On top of a toy robot's head, a pair of short posts 20 mm apart carries two decorative shells, one reaching 60 mm forwards and one 60 mm back, each under 10 g and pinned to both posts. A post stands on a flat bar and is held by a pin that comes 4.8 mm up into its underside; 15 mm above the bar a shell is pinned to its front face and the other to its back face, on one common line, each pin reaching 4.8 mm in and the two faces lying 5 mm either side of the lower pin's axis. The pins are 7.88 mm across with 8.5 mm collars that sink 0.5 mm into the post, a finger may press a shell's tip with 2 N, and 40,000 posts a year are wanted.

Both shells are pinned on one line, and their pins reach 4.8 mm each into a post 10 mm deep. One through hole therefore serves both, with 0.4 mm left between the pin ends.

The post is 10 mm square and 20 mm high. Its lower half holds a blind socket 8.4 mm deep for the pin from the bar, and 2.7 mm of material remains between the socket's floor and the cross hole. Each hole is 7.8 mm in its land, with a step of 8.7 by 0.6 mm at the mouth for the collar.

A finger's 2 N at 60 mm gives 120 N mm, or 60 N mm for each post. The weakest section is at the cross hole, where two walls of 1.1 mm have a section modulus of about 28 mm³, so the stress is only 2 MPa. ABS is ample, and injection moulding gives the pin fit without further work. The mould parts across the middle of the through hole.

The model, in CadQuery:

```python
"""Crest post, lying along x about its middle: the underside that stands on the bar is at x = -10, the top at x = 10, and the shells' hole runs front to back along z at x = 5."""

import math
import cadquery as cq

PITCH = 10  # hole pitch, and the section of every rod
HALF = PITCH / 2
DRAFT = 1
HOLE_D = 7.8  # straight land of every hole
HOLE_MOUTH = 7.94  # the hole flares to each face
STEP_D, STEP_DEPTH = 8.7, 0.6  # in each mouth, for the collar of a pin
HOLE_LAND = 5.6
FLARE = HALF - HOLE_LAND / 2  # from the face to the land
SOCKET_DEPTH = 8.4  # blind hole in the end of a rod
RIB = 1.1  # wall left beside holes and pockets
POCKET_DEPTH, POCKET_DRAFT = 2.8, 2


def lean(height):
    """How far a drafted wall leans over that height."""
    return height * math.tan(math.radians(DRAFT))


MOUTH = [(STEP_D / 2, 0), (STEP_D / 2 - 2 * lean(STEP_DEPTH), STEP_DEPTH), (HOLE_MOUTH / 2, STEP_DEPTH), (HOLE_D / 2, FLARE)]  # radius, depth


def hole():
    """The system's hole through one cell, along z."""
    half = [(0, HALF), *[(r, HALF - depth) for r, depth in MOUTH]]
    return (
        cq.Workplane("XZ")
        .polyline(half + [(r, -z) for r, z in half[::-1]])
        .close()
        .revolve(360, (0, 0, 0), (0, 1, 0))
    )


def socket(depth=SOCKET_DEPTH):
    """The same hole, blind: its mouth at x = 0, its floor toward +x."""
    land = HOLE_D / 2
    return (
        cq.Workplane("XY")
        .polyline([
            (0, 0), *[(below, r) for r, below in MOUTH],
            (HALF, land), (depth - 0.3, land - 2 * lean(depth - HALF)), (depth, 0),
        ])
        .close()
        .revolve(360, (0, 0, 0), (1, 0, 0))
    )


def pockets():
    """What lightens both faces of a rod between a through hole at the origin and the socket toward -x."""
    edge, far = HALF - RIB, 5.4
    return (
        cq.Workplane("XY", origin=(0, 0, HALF))
        .polyline([(-3.3, edge), (-HALF, 1.6), (-far, edge)])
        .close()
        .extrude(-POCKET_DEPTH, taper=POCKET_DRAFT)
        .mirror("XZ", union=True)
        .mirror("XY", union=True)
    )


# parted at z = 0
result = (
    cq.Workplane("XY")
    .rect(2 * PITCH, PITCH)
    .extrude(HALF, taper=DRAFT)
    .mirror("XY", union=True)
    .cut(hole().translate((HALF, 0, 0)))
    .cut(socket().translate((-PITCH, 0, 0)))
    .cut(pockets().translate((HALF, 0, 0)))
)
```
